The barrel of a syringe-shaped pen must show 1.55 mL of red paraffin oil and a bubble round a dry, moving refill. Heights run rearward from its front face, where the nose cone's 8.6 mm shoulder seats; the cone enters 4.9 mm, with a 7.5 mm right-hand buttress thread of 1 mm pitch, its 7° load flank facing forward. The refill is 3 mm across, with 4.5 mm ears that travel between 11.4 and 20.1 mm and a 4 mm spring ahead of them. A 5 × 2.5 mm O-ring closes the oil space, held from behind at 64.9 mm by the housing, whose 9.45 mm spigot enters at the rear rim, 76.8 mm up. The plunger comes down to 71.4 mm. The oil reaches 0.55 bar at 50 °C. One side carries a scale, the other a plain 40 × 6 mm print field; 1,000,000 are needed a year.

Oil must surround the refill without a wet joint, so outer wall, floor and inner tube are one SAN moulding, clear and oil-resistant. A sleeve core forms the chamber. With 0.3° of draft its tip is still 1.1 mm thick at the 1.2 mm floor.

The inner tube is 5.1 mm across at its top, which leaves a 2.14 mm gap and squeezes the O-ring by 14%. A 0.45 mm step at 62.4 mm seats the ring. A groove from 64.9 mm to the rim vents air as the ring goes in. The tube's bore is 4.8 mm where the ears travel and narrows behind them, to 3.45 mm at its rear end. It stops at 70.6 mm, 0.8 mm short of the plunger.

A full thread would need an unscrewing core round the long bore pin. Two teeth, 4.6 mm wide, do the job instead. The mould halves reach their load flanks through ports in the wall, ahead of the floor. The scale is 26 grooves, 0.15 mm deep, on one half only.

The model, in FreeCAD:

```python
"""Barrel."""

import FreeCAD as App
import Part
from FreeCAD import Vector
from math import copysign, hypot, pi, radians, tan

DRAFT, LEAD_IN, INSIDE_R = 0.5, 0.3, 0.3
CORE_DRAFT = 0.3  # on the barrel's long polished cores
EAR_W = 4.5
THREAD_D = 7.5
PITCH = 1
THREAD_Z = 0.45
THREAD_L = 4.2
THREAD_DEPTH, THREAD_CREST, THREAD_PLAY = 0.5, 0.2, 0.1
LOAD_FLANK, BACK_FLANK = 7, 45  # a buttress thread
NUT_D = THREAD_D + 2 * THREAD_PLAY
NUT_BORE, NUT_Z = NUT_D - 2 * THREAD_DEPTH, THREAD_Z + 2 * PITCH - THREAD_PLAY / 2  # the barrel's turn lies under the nose cone's third
TOOTH_W, PORT_W, PORT_TOP = 4.6, 5.4, 4.4  # that turn is two teeth, each moulded through a port in the wall above it
BARREL_L, BARREL_FRONT_D, BARREL_REAR_D, BARREL_EDGE = 76.8, 11.4, 11.8, 0.6
BARREL_BORE, SOCKET_L, FLOOR_Z = 9.6, 5.2, 6.4
TICK_Z, TICK_PITCH, TICKS, TICKS_PER_ML = 7.7, 1.54, 26, 5
TICK_W, TICK_DEPTH = 0.4, 0.15
TICK_END, TICK_ARC, LONG_TICK_ARC = 178, 73, 113
TUBE_TOP, TUBE_D = 70.6, 5.1
TUBE_BORE, EAR_BORE, EAR_ROOM_Z, EAR_CONE = 3.45, EAR_W + 0.3, 21, 2  # wider as far as the ears travel
STEP_Z, STEP_W = 62.4, 0.45  # the shoulder that the seal sits on
RING_Z = 63.4
RING_CORD = 2.5
GLAND_TOP = RING_Z + RING_CORD / 2 + 0.25  # the squeezed ring grows up to here, where the housing's skirt holds it down
BLEED_Z, BLEED_D, BLEED_DEPTH = GLAND_TOP, 0.8, 0.3  # a groove lets the air out until the seal is nearly home

ORIGIN, AXIS = Vector(0, 0, 0), Vector(0, 0, 1)


def drafted(length, draft=DRAFT):
    """What a radius changes over this length of draft."""
    return length * tan(radians(draft))


def chamber_r(z):
    """The barrel's bore."""
    return BARREL_BORE / 2 - drafted(BARREL_L - z, CORE_DRAFT)


def tube_r(z):
    """The inner tube's outside, which is thicker below the seal."""
    return TUBE_D / 2 + drafted(TUBE_TOP - z, CORE_DRAFT) + (STEP_W if z <= STEP_Z else 0)


def polygon(points):
    """A closed outline in the XZ plane."""
    return Part.makePolygon([Vector(x, 0, z) for x, z in [*points, points[0]]])


def turned(points, angle=360):
    """An outline revolved about the barrel's axis."""
    return Part.Face(polygon(points)).revolve(ORIGIN, AXIS, angle)


def corner(solid, r, z):
    """Selects the circular edge of a turned solid nearest to this radius and height."""
    circles = [edge for edge in solid.Edges if isinstance(edge.Curve, Part.Circle)]
    return min(circles, key=lambda edge: hypot(edge.Curve.Radius - r, edge.Curve.Center.z - z))


def tooth(crest_r, root_r):
    """The section of a ridge, outside or inside, with the crest of its load flank at height 0."""
    depth = crest_r - root_r
    crest_w = copysign(THREAD_CREST, depth)
    return (root_r, -drafted(depth, LOAD_FLANK)), (crest_r, 0), (crest_r, crest_w), (root_r, crest_w + drafted(depth, BACK_FLANK))


def wound(section):
    """A section swept along one turn of the thread's helix."""
    path = Part.Wire(Part.makeHelix(PITCH, PITCH, THREAD_D / 2))
    return path.makePipeShell([polygon(section)], True, True)


def port_room(angle):
    """One of the barrel's two ports: its sill follows the helix and is the load flank of a tooth."""
    rise = PITCH * PORT_W / 2 / (pi * NUT_BORE)
    sill_z = NUT_Z + PITCH * angle / 360
    points = [(-PORT_W / 2, sill_z - rise), (PORT_W / 2, sill_z + rise), (PORT_W / 2, PORT_TOP), (-PORT_W / 2, PORT_TOP)]
    port = Part.makePolygon([Vector(0, y, z) for y, z in [*points, points[0]]])
    length = BARREL_REAR_D / 2
    # shrunk by the corner radius, then grown again with round corners
    core = port.makeOffset2D(-INSIDE_R)
    inner = core.makeOffset2D(INSIDE_R)
    outer = core.makeOffset2D(INSIDE_R + drafted(length)).translated(Vector(length, 0, 0))
    return Part.makeLoft([inner, outer], True, True).rotated(ORIGIN, AXIS, angle)


front_r, rear_r, nut_r = BARREL_FRONT_D / 2, BARREL_REAR_D / 2, NUT_D / 2

# the thread's two teeth, and over each a pad that closes its port
pad_r = NUT_BORE / 2 + THREAD_DEPTH + 0.1
pads = turned([(NUT_BORE / 2, THREAD_L), (pad_r, THREAD_L), (pad_r, SOCKET_L), (NUT_BORE / 2, SOCKET_L)])
teeth = (
    wound(tooth(NUT_BORE / 2, nut_r + 0.1))
    .translated(Vector(0, 0, NUT_Z))
    .fuse(pads)
    .common(Part.makeBox(TOOTH_W, BARREL_FRONT_D, SOCKET_L, Vector(-TOOTH_W / 2, -BARREL_FRONT_D / 2, 0)))
)

# outer wall, floor and inner tube in one
outline = [
    (nut_r + drafted(SOCKET_L), 0), (front_r, 0), (rear_r, BARREL_L), (BARREL_BORE / 2, BARREL_L),
    (chamber_r(FLOOR_Z), FLOOR_Z), (tube_r(FLOOR_Z), FLOOR_Z), (tube_r(STEP_Z), STEP_Z),
    (tube_r(STEP_Z) - STEP_W, STEP_Z), (TUBE_D / 2, TUBE_TOP), (TUBE_BORE / 2, TUBE_TOP),
    (TUBE_BORE / 2 + drafted(TUBE_TOP - EAR_ROOM_Z - EAR_CONE, CORE_DRAFT), EAR_ROOM_Z + EAR_CONE), (EAR_BORE / 2, EAR_ROOM_Z),
    (EAR_BORE / 2 + drafted(EAR_ROOM_Z - SOCKET_L, CORE_DRAFT), SOCKET_L), (nut_r, SOCKET_L),
]
wall = turned(outline)
wall = wall.makeFillet(BARREL_EDGE, [corner(wall, front_r, 0)])
wall = wall.makeFillet(INSIDE_R, [corner(wall, chamber_r(FLOOR_Z), FLOOR_Z), corner(wall, tube_r(FLOOR_Z), FLOOR_Z)])
wall = wall.makeChamfer(THREAD_PLAY, [corner(wall, nut_r, 0)])
wall = wall.makeChamfer(
    LEAD_IN,
    [corner(wall, BARREL_BORE / 2, BARREL_L), corner(wall, TUBE_D / 2, TUBE_TOP), corner(wall, EAR_BORE / 2, SOCKET_L)],
)
bleed_groove = Part.makeCone(
    BLEED_D / 2,
    BLEED_D / 2 + drafted(BARREL_L - BLEED_Z),
    BARREL_L - BLEED_Z,
    Vector(0, chamber_r(BLEED_Z) + BLEED_DEPTH - BLEED_D / 2, BLEED_Z),
)
barrel = wall.fuse(teeth).cut(port_room(90)).cut(port_room(270)).cut(bleed_groove)

grooves = []
for tick in range(TICKS):
    z = TICK_Z + tick * TICK_PITCH
    r = front_r + (rear_r - front_r) * z / BARREL_L
    arc = TICK_ARC if tick % TICKS_PER_ML else LONG_TICK_ARC
    groove = turned([(r - TICK_DEPTH, z), (r + TICK_DEPTH, z - TICK_W), (r + TICK_DEPTH, z + TICK_W)], arc)
    grooves.append(groove.rotated(ORIGIN, AXIS, TICK_END - arc))

result = barrel.cut(grooves)
Part.show(result)
```
